The tank of a wet stone engraver empties through one outlet under its floor, and this part connects that outlet to the drain hose. The floor is 1.5 mm stainless sheet with a 52 mm round hole. Taking the hole's centre at the floor's underside as datum, a frame tube stands 40 mm to the rear, and the frame's lower edge is 100 mm down. The hose has a 60 mm bore, needs 50 mm of straight length for its clip, and must be removable for cleaning. Water with stone grit runs through all day under less than 200 mm of head, and the joint to the floor must stay tight when the hose is tugged. We need 120 a year.

Grit and water call for stainless steel, and the joint to a stainless floor is best welded. A plain length of 304 tube does the whole job, so it is only sawn and deburred.

The outside is 60 mm to fit the hose. The bore is 52 mm, the same as the hole, so no ledge is left where grit could settle. That makes the wall 4 mm, which leaves plenty to wear away and a firm edge to weld against thin sheet.

At 70 mm long, it gives the hose its 50 mm and keeps 20 mm free for the weld. It also ends 30 mm above the frame's lower edge, where it is sheltered from knocks. Only 10 mm remains between the tube and the frame behind it, so the clip's screw has to face forward.

The model, in build123d:

```python
"""Drain spigot."""

from build123d import *

DRAIN_BORE = 52
DRAIN_D = 60
DRAIN_L = 70


def span(u0, u1, v0, v1):
    return [(u0, v0), (u1, v0), (u1, v1), (u0, v1)]


def outline(corners):
    """A sketch through corners (u, v) or (u, v, radius)."""
    with BuildSketch() as sketch:
        Polygon(*[corner[:2] for corner in corners], align=None)
        for u, v, *radius in corners:
            if radius:
                fillet(sketch.vertices().sort_by_distance((u, v, 0))[0], radius[0])
    return sketch.sketch


def turned(profile, mode=Mode.ADD):
    """A profile of (radius, z), revolved about z."""
    revolve(Plane.XZ * outline(profile), Axis.Z, mode=mode)


with BuildPart() as part:
    turned(span(DRAIN_BORE / 2, DRAIN_D / 2, -DRAIN_L, 0))

result = part.part
```
